- Keeps fingers and hair away from the stop and sensors in the elbow of a therapy robot.
- It turns with the forearm through 125°, at up to 60°/s.
- Datum: elbow axis and the forearm's flat mounting face. Forward is along the forearm.
- M3 threads in that face: 44 mm ahead and 22 mm behind the axis, each 40 mm to either side.
- An encoder ring, 75 mm outside diameter, turns with the forearm around the axis.
- A steel stop stands on the face, straight ahead: radius 42 to 52 mm, 32 mm long at radius 47, 27 mm high with its nose.
- Fixed sensors hang down to 7 mm above the face, inside radius 55 mm.
- The fixed elbow cover has a 135 mm bore, whose edge lies 5 mm above the face.
- Patients can touch it; no working load. 100 a year, for either arm.

The guard has to close a gap between a turning face and a fixed cover without rubbing. I make it a shallow cup with a rim that enters the cover.

The rim is 132 mm in outside diameter, which leaves 1.5 mm all round. It rises 6.5 mm, so it overlaps the cover's edge by 1.5 mm and hides the straight way in. The floor is 2.5 mm thick and stays well below the sensors.

A 77 mm central opening clears the encoder ring by 1 mm. A 40° slot opens from it around the steel stop, with 0.4 mm at the ends and outside. The slot and the screw pattern are symmetrical about the forearm, so one shape fits both arms.

PA12 sintered from powder needs no tool for 100 a year, and stays tough at a 2.5 mm wall. It is painted. Four 3.4 mm holes take the M3 screws.

The model, in build123d:

```python
"""Elbow guard."""

from collections import namedtuple
from math import cos, degrees, hypot, radians, sin
from build123d import *

def polar(radius, angle):
    return radius * cos(radians(angle)), radius * sin(radians(angle))


def bolt_circle(diameter, count, first=0):
    return [polar(diameter / 2, first + k * 360 / count) for k in range(count)]


def corners(length, width, x=0, y=0):
    return [(x + i * length / 2, y + j * width / 2) for i in (-1, 1) for j in (-1, 1)]


CLEARANCE = {2.5: 2.9, 3: 3.4, 4: 4.5, 5: 5.5, 6: 6.6, 8: 9, 10: 11}
PRINT_PLAY = 0.8
SHELL = 2.5
Drive = namedtuple("Drive", "size body flange seat flange_t pilot bolts bolt_m out_d out_bolts out_m spigot stator stator_l rotor rotor_bore link_t stop_r stop_at sweep")
DRIVES = {
    "Swing": Drive(20, 72, 93, 28, 10, 56, bolt_circle(82, 6, 30), 5, 45, bolt_circle(32, 8, 22.5), 6, 14, 50, 23, 29, 20, 12, 51.5, 140, (100, 260)),
    "Shoulder": Drive(25, 86, 107, 36, 10, 67, bolt_circle(96, 8, 22.5), 5, 58, bolt_circle(42, 8, 22.5), 8, 20, 69, 23, 41, 30, 12, 62, 65, (58, 195)),
    "Elbow": Drive(17, 63, 79, 29, 8, 48, bolt_circle(71, 6, 30), 4, 38, bolt_circle(27, 6), 5, 10, 50, 16, 29, 20, 10, 47, 180, (145, 270)),
}
SWING, SHOULDER, ELBOW = DRIVES.values()
STOP_BLOCK = (10, 32)
GUARD_GAP = 1.5
ELBOW_GUARD_SCREWS = corners(66, 80, -11)
ELBOW_LID_T = 1.5
WHITE_R = 70
WHITE_Z = 5
DOWN = (Align.CENTER, Align.CENTER, Align.MAX)


def top(z):
    return Plane.XY.offset(z)


def drill(face, spots, diameter, depth):
    with Locations(face), Locations(*spots):
        Cylinder(diameter / 2, depth, align=DOWN, mode=Mode.SUBTRACT)


def outline(points):
    """A polygon; a third number rounds that corner."""
    twice_area = sum(a[0] * b[1] - a[1] * b[0] for a, b in zip(points, points[1:] + points[:1]))
    with BuildSketch() as sketch:
        Polygon(*(p[:2] for p in (points if twice_area > 0 else points[::-1])), align=None)
        for x, y, radius in (p for p in points if len(p) == 3):
            fillet(sketch.vertices().sort_by_distance((x, y, 0))[0], radius)
    return sketch.sketch


def chamfered(points):
    """The corners of a turned section; a third number chamfers that corner."""
    out = []
    for before, point, after in zip(points[-1:] + points, points, points[1:] + points[:1]):
        for other in (before, after) if len(point) == 3 else ():
            share = point[2] / hypot(other[0] - point[0], other[1] - point[1])
            out.append((point[0] + share * (other[0] - point[0]), point[1] + share * (other[1] - point[1])))
        out += [point] * (len(point) == 2)
    return out


def turn(section, mode=Mode.ADD):
    revolve(Plane.XZ * outline(chamfered(section)), Axis.Z, mode=mode)


def sector(inner, outer, middle, angle):
    """A part of a ring, with radial ends."""
    with BuildSketch() as sketch:
        with BuildLine():
            arcs = [CenterArc((0, 0), radius, middle - angle / 2, angle) for radius in (inner, outer)]
            for end in (0, 1):
                Line(arcs[0] @ end, arcs[1] @ end)
        make_face()
    return sketch.sketch


def arc_angle(drive, length):
    return degrees(length / drive.stop_r)


drive = ELBOW
shell_r = WHITE_R
height = WHITE_Z + ELBOW_LID_T
stop_middle = ELBOW.stop_at
stops_apart = 0
screws = ELBOW_GUARD_SCREWS

inner, outer = drive.body / 2 + 7, shell_r - SHELL - GUARD_GAP
with BuildPart() as cup:
    turn([(inner, 0), (outer, 0, 1), (outer, height), (outer - SHELL, height), (outer - SHELL, SHELL), (inner, SHELL)])
    room = sector(inner - 1, drive.stop_r + STOP_BLOCK[0] / 2 + PRINT_PLAY / 2, stop_middle, stops_apart + arc_angle(drive, STOP_BLOCK[1] + PRINT_PLAY))
    extrude(room, SHELL, mode=Mode.SUBTRACT)
    drill(top(SHELL), screws, CLEARANCE[3], SHELL)

result = cup.part
```
